Seventeen joints of a pole-mounted breaker, nine in its drive and eight on the disconnector outside, are to share one pin: 10,200 a year. Each joint is a fork round a single lever or eye, with 10 mm holes or slots and no bushes; the stack is 22 to 22.5 mm thick, and in the worst case consists of a 12 mm lever between two 5 mm bars with 0.25 mm of play at each side. That joint carries 4 kN at every operation, the pin has to be fitted from one side and come out again for service, and outside it meets rain and frost at -40 to +40 °C.

One pin for all places must stand both weather and wear, so it is turned from 420 stainless, hardened and ground. A softer pin would wear in the bare holes, and plating would rub off.

The shank is 9.95 mm thick, for 0.05 mm of play. In the worst joint 2 kN at each side act on a lever of 5.75 mm: 11.5 N·m, or about 119 N/mm² in bending, which hardened steel bears easily.

A head of 14 x 2 mm stops the pin on one side, and an E-clip in an 8 mm groove holds it on the other, so it goes in and out from one side. Between them lie 22.7 mm, which leaves the thickest stack 0.2 mm of end play. The groove lies beyond the stack, where no bending reaches it.

Under the head an undercut 0.2 mm deep and 1.3 mm long lets the grinding wheel run out. Its corner is rounded to 0.5 mm, since a sharp one could crack in hardening. This rounding stands out 0.3 mm beyond the shank. If it began at the head's face, the sharp edge of a hole or slot would ride up on it and take 0.1 mm of the end play. So the undercut goes 0.2 mm into the head as well, which keeps the rounding 0.1 mm clear of that edge, and no hole needs a chamfer. Outside the undercut the head bears on a flat ring 0.7 mm wide. The clip's groove is drawn with sharp corners, which must be rounded too: it is turned before hardening, with a tool whose corners have a radius of 0.1 mm, small enough for the 1 mm clip to seat.

The part in FreeCAD (millimetres):

```python
"""Link pin."""

from math import sqrt

import FreeCAD as App
import Part
from FreeCAD import Vector

RUN = 0.05  # running clearance, off the shaft
PLAY = 0.25  # side play of links
CLIP = {10: (8, 16, 1), 12: (9, 18.5, 1.1), 16: (12, 23, 1.3)}  # DIN 6799 by shaft: groove, outside, thickness
ARM_W = 12
LINK_T = 5
PIN_D = 10
LINK_IN = ARM_W / 2 + PLAY
LINK_OUT = LINK_IN + LINK_T
PIN_GRIP = 2 * LINK_OUT + 0.2
PIN_HEAD_D, PIN_HEAD_T, QUENCH_R = 14, 2, 0.5  # the corner under the head is rounded for hardening
UNDERCUT_DEPTH, UNDERCUT_L = 0.2, 1.3  # into shank and head alike

edge = 0.5  # both ends are chamfered
grip = PIN_GRIP
groove, _, thick = CLIP[PIN_D]

shank, head = (PIN_D - RUN) / 2, -grip / 2
floor = shank - UNDERCUT_DEPTH
sunk = head - UNDERCUT_DEPTH  # keeps the rounded corner clear of the holes' sharp edges
start, end = head - PIN_HEAD_T, grip / 2 + 3
groove_end = grip / 2 + thick + 0.05

# half section (radius, z) to revolve about Z
head_side = Part.makePolygon([
    Vector(0, 0, start),
    Vector(PIN_HEAD_D / 2 - edge, 0, start),
    Vector(PIN_HEAD_D / 2, 0, start + edge),
    Vector(PIN_HEAD_D / 2, 0, head),
    Vector(shank + UNDERCUT_L, 0, head),
    Vector(floor + QUENCH_R, 0, sunk),
])
corner = QUENCH_R * (1 - 1 / sqrt(2))
quench = Part.Arc(
    Vector(floor + QUENCH_R, 0, sunk),
    Vector(floor + corner, 0, sunk + corner),
    Vector(floor, 0, sunk + QUENCH_R),
).toShape()
shank_side = Part.makePolygon([
    Vector(floor, 0, sunk + QUENCH_R),
    Vector(shank, 0, head + UNDERCUT_L),  # the wheel runs out in this undercut
    Vector(shank, 0, grip / 2),
    Vector(groove / 2, 0, grip / 2),
    Vector(groove / 2, 0, groove_end),
    Vector(shank, 0, groove_end),
    Vector(shank, 0, end - edge),
    Vector(shank - edge, 0, end),
    Vector(0, 0, end),
    Vector(0, 0, start),
])
profile = Part.Face(Part.Wire(head_side.Edges + [quench] + shank_side.Edges))
pin = profile.revolve(Vector(0, 0, 0), Vector(0, 0, 1), 360)

result = pin
Part.show(result)
```
